Sixty a year: the guard over a left-leg joint drive, keeping fingers and clothing out. Datum is the joint's axis and the housing's inboard face; z is outboard, angles anticlockwise from outboard.

- Housing: radius 44.7 mm, M3 side threads at z 4, at 0°, 180° and 270°.
- Spinning motor: 60 mm across, up to z 71.
- Circuit board, top at z 37.6: a taut outline round radius 44.5 at the axis, radius 10 at each socket, and radius 19.5 at 50 mm, 90°.
- Two sockets at radius 44 mm, 45° and 135°: shoulder at z 44, then 4.6 mm of M15 thread. A flat 6.9 mm from centre faces 90° further round. Nuts are 19 x 2.4 mm.
- Fixed arm: 40 mm wide, z -10 to 0, leaving at 135°. Gauges and wires lie on its outboard face, 48 mm out.
- A moving arm sweeps at z -13; a sensor belt above it needs covering from the sides. A separate guard plate inside the cover, z -12.4 to -10.4, closes it off from below.

Cable pull must not reach the board.

The shape follows a motor, a board, two sockets and an arm, and only 60 are needed a year. Sintered PA12 gives it in one closed piece without a mould.

Walls are mostly 2 mm. A drum of 47 mm radius covers the housing, then a cone narrows to 27.5 mm and clears the spinning motor by about 1 mm. A pod follows the board's outline.

The pod's roof rests on the socket shoulders. At 2 mm thick it leaves room for the 2.4 mm nut on 4.6 mm of thread, so nut and roof take the cable's pull. Each hole is D-shaped to stop its socket turning. The cone is scooped to 21 mm across above the sockets for nuts and plugs.

At 135° a 47 mm wide opening passes the arm, and a low hood covers the gauges. The skirt ends at z -12.4: it hides the belt from the sides, leaves the underside to the guard plate and stays 0.6 mm off the moving arm. Three M3 screws enter from the sides.

The part in CadQuery (millimetres):

```python
"""Left drive cover. Its z is 21 more than the brief's: the housing's inboard face lies at HOUSING_Z."""

import math
import cadquery as cq

LEFT = -1
CLEAR = {3: 3.4, 4: 4.5, 5: 5.5, 6: 6.6, 8: 9}
HOUSING_Z = 21
COVER_SCREWS = (0, 180, 270)
COVER_SCREW_Z = 25
DRUM_R, TIP_R, COVER_Z, CONE_Z, POD_TOP, COVER_TOP, WALL = 47, 27.5, 8.6, 60, 67, 106, 2
SEAMS, SEAM_W, SEAM_DEPTH = (17, 59), 0.8, 0.5
POD_Y = 50
POD_R = 22
SOCKET_AT = 44
SOCKET_ANGLES = (45, 135)
SOCKET_BOSS = 12.5
PANEL_THREAD, PANEL_FLAT, PANEL_NUT = 15, 6.9, (19, 2.4)  # an M12 socket for rear mounting: M15 x 1 with a flat
NECK_W = 40
HOOD_W = 44
HOOD_END = 55
HOOD_H = 5.5


def sin(a):
    return math.sin(math.radians(a))


def cos(a):
    return math.cos(math.radians(a))


def taut_line(circles, z):
    """The outline at z of a taut line round circles (x, y, r), taken anticlockwise."""
    pairs = list(zip(circles, [*circles[1:], circles[0]]))
    ways = [math.degrees(math.atan2(b[1] - a[1], b[0] - a[0]) - math.acos((a[2] - b[2]) / math.dist(a[:2], b[:2]))) for a, b in pairs]
    rim = lambda c, a: (c[0] + c[2] * cos(a), c[1] + c[2] * sin(a))
    line = cq.Workplane("XY", origin=(0, 0, z)).moveTo(*rim(circles[0], ways[-1]))
    for k, (a, b) in enumerate(pairs):
        middle = ways[k - 1] + (ways[k] - ways[k - 1]) % 360 / 2
        line = line.threePointArc(rim(a, middle), rim(a, ways[k])).lineTo(*rim(b, ways[k]))
    return line.close()


def turn(profile, r):
    """A dome turned from points (x, z), its top edge rounded."""
    return cq.Workplane("XZ").polyline(profile).close().revolve(360, (0, 0), (0, 1)).faces(">Z").edges().fillet(r)


def rod(d, z0, z1, at):
    return cq.Workplane("XY", origin=(0, 0, z0)).pushPoints(at).circle(d / 2).extrude(z1 - z0)


SOCKETS = [(SOCKET_AT * cos(a), SOCKET_AT * sin(a)) for a in SOCKET_ANGLES]


def pod(z, inset=0.0, boss_inset=None):
    """The cover's outline: the drum, a boss at each socket and the pod between them."""
    boss = SOCKET_BOSS - (inset if boss_inset is None else boss_inset)
    return taut_line([(0, 0, DRUM_R - inset), (*SOCKETS[0], boss), (0, POD_Y, POD_R - inset), (*SOCKETS[1], boss)], z)


def tapered(lower, upper):
    return cq.Workplane(obj=cq.Solid.makeLoft([lower.val(), upper.val()], True))


def panel_hole(play, z0, z1):
    """Its flat takes the torque of the plug's ring."""
    flat = cq.Workplane("XY", origin=(0, PANEL_FLAT + play - 10, z0)).rect(20, 20).extrude(z1 - z0)
    return rod(PANEL_THREAD + 2 * play, z0, z1, [(0, 0)]).intersect(flat)


side = LEFT


def on_arm(w, end, z0, z1):
    block = cq.Workplane("XY", origin=(0, end - 12, z0)).rect(w, 24).extrude(z1 - z0).edges("|Z").fillet(2)
    return block.rotate((0, 0, 0), (0, 0, 1), -45 * side)


slope = (DRUM_R - TIP_R) / (COVER_TOP - CONE_Z)
fall, roof, scoop = slope * (POD_TOP - CONE_Z), POD_TOP - WALL, PANEL_NUT[0] + 2

room = (
    turn([(0, roof), (DRUM_R - fall - 1.8, roof), (TIP_R - 1.5, COVER_TOP - WALL), (0, COVER_TOP - WALL)], 2)
    .cut(rod(scoop + 3.4, roof, COVER_TOP, SOCKETS))
    .union(pod(COVER_Z, WALL).extrude(CONE_Z - COVER_Z))
    .union(on_arm(HOOD_W - 2 * WALL, HOOD_END - WALL, HOUSING_Z, HOUSING_Z + HOOD_H - WALL))
    .union(tapered(pod(CONE_Z, WALL), pod(roof, WALL + slope * (roof - CONE_Z), WALL + 1)))
)

cover = (
    turn([(0, POD_TOP), (DRUM_R - fall - 0.4, POD_TOP), (TIP_R, COVER_TOP), (0, COVER_TOP)], 4)
    .cut(rod(scoop, POD_TOP, COVER_TOP, SOCKETS))  # room for the plugs
    .union(pod(COVER_Z).extrude(CONE_Z - COVER_Z))
    .union(tapered(pod(CONE_Z), pod(POD_TOP, fall, 1.4)))
)
for z in SEAMS:
    seam = pod(z - SEAM_W, -1).extrude(SEAM_W).cut(pod(z - SEAM_W, SEAM_DEPTH).extrude(SEAM_W))
    cover = cover.cut(seam)
cover = cover.union(on_arm(HOOD_W, HOOD_END, HOUSING_Z, HOUSING_Z + HOOD_H))  # a hood over the gauges
cover = cover.cut(room)

# a socket's pins, its flat and the cover's hole all turn together
socket_hole = panel_hole(0.15, roof - 1, POD_TOP).translate((SOCKET_AT, 0, 0))
for angle in SOCKET_ANGLES:
    cover = cover.cut(socket_hole.rotate((0, 0, 0), (0, 0, 1), angle))

cover = cover.cut(on_arm(NECK_W + 7, HOOD_END + 3, COVER_Z, HOUSING_Z + 0.6))  # the fixed arm passes here

screw_hole = cq.Workplane("YZ", origin=(DRUM_R + 1, 0, COVER_SCREW_Z)).circle(CLEAR[3] / 2).extrude(-4)
screw_head = cq.Workplane("YZ", origin=(DRUM_R + 1, 0, COVER_SCREW_Z)).circle(6.4 / 2).extrude(-1.2)
for angle in COVER_SCREWS:
    cover = cover.cut(screw_hole.union(screw_head).rotate((0, 0, 0), (0, 0, 1), angle))

result = cover
```
